Close the rear end of the air cylinder that drives our slit valve. Datum is the centre of the cylinder's rear face, which is 128 wide and 70 high.

The 56 mm bore and its air ducts all open within a 59.5 mm circle on the datum. They see up to 0.6 MPa. A 13 mm tunnel, without pressure, opens at 38.5 across and 12 up; cover it, but let no air leak into it. The cylinder has four M5 threads, 12 deep, at ±32 across and ±27 up.

At the end of each opening stroke the piston lands on the cover's inner face through a urethane ring, 30 outside and 20 inside. A resilient pad will be bonded to the outside and must hide the screw heads. There is 15 mm of length for cover and pad together. Room air, up to 60 °C. We need 300 a year.

The cover has to hold pressure inside one circle and stay tight against a tunnel just outside it. The tunnel's nearest edge is 33.8 mm from the centre, so the seal must lie between diameters of 59.5 and 67.7. A face groove from 60.2 to 65.8 fits there. At 1.5 deep it squeezes a 2 mm cord by 25%.

Pressure inside the seal pushes with 0.6 × π/4 × 63² = 1.87 kN, or 470 N a screw. A 6 mm plate is ample: even as a loose disc of 42 mm radius, pressed all over, it would see 1.24 × 0.6 × (42/6)² = 36 MPa.

I mill it from 6061 plate. The outline matches the cylinder's 128 x 70, and four plain 5.5 mm holes take the screws. The outside stays flat, so the pad can be bonded over its whole area and can surround the heads. The inner face is flat for the piston's ring.

The part in CadQuery (millimetres):

```python
"""Rear cover."""

import cadquery as cq

HEIGHT, WIDTH = 70, 128
CLEAR = {3: 3.4, 4: 4.5, 5: 5.5, 6: 6.6, 8: 9}
REAR_T = 6
REAR_SCREWS = [(y, z) for y in (-32, 32) for z in (-27, 27)]
REAR_GROOVE = (63, 2.8, 1.5)  # mean diameter, width, depth


d, width, depth = REAR_GROOVE
cover = (
    cq.Workplane("XY", origin=(0, 0, -REAR_T))
    .box(WIDTH, HEIGHT, REAR_T, centered=(True, True, False))
    .faces(">Z")
    .workplane(origin=(0, 0, 0))
    .pushPoints(REAR_SCREWS)
    .hole(CLEAR[5])
    .faces(">Z")
    .workplane(origin=(0, 0, 0))
    .circle((d + width) / 2)
    .circle((d - width) / 2)
    .cutBlind(-depth)
)

result = cover
```
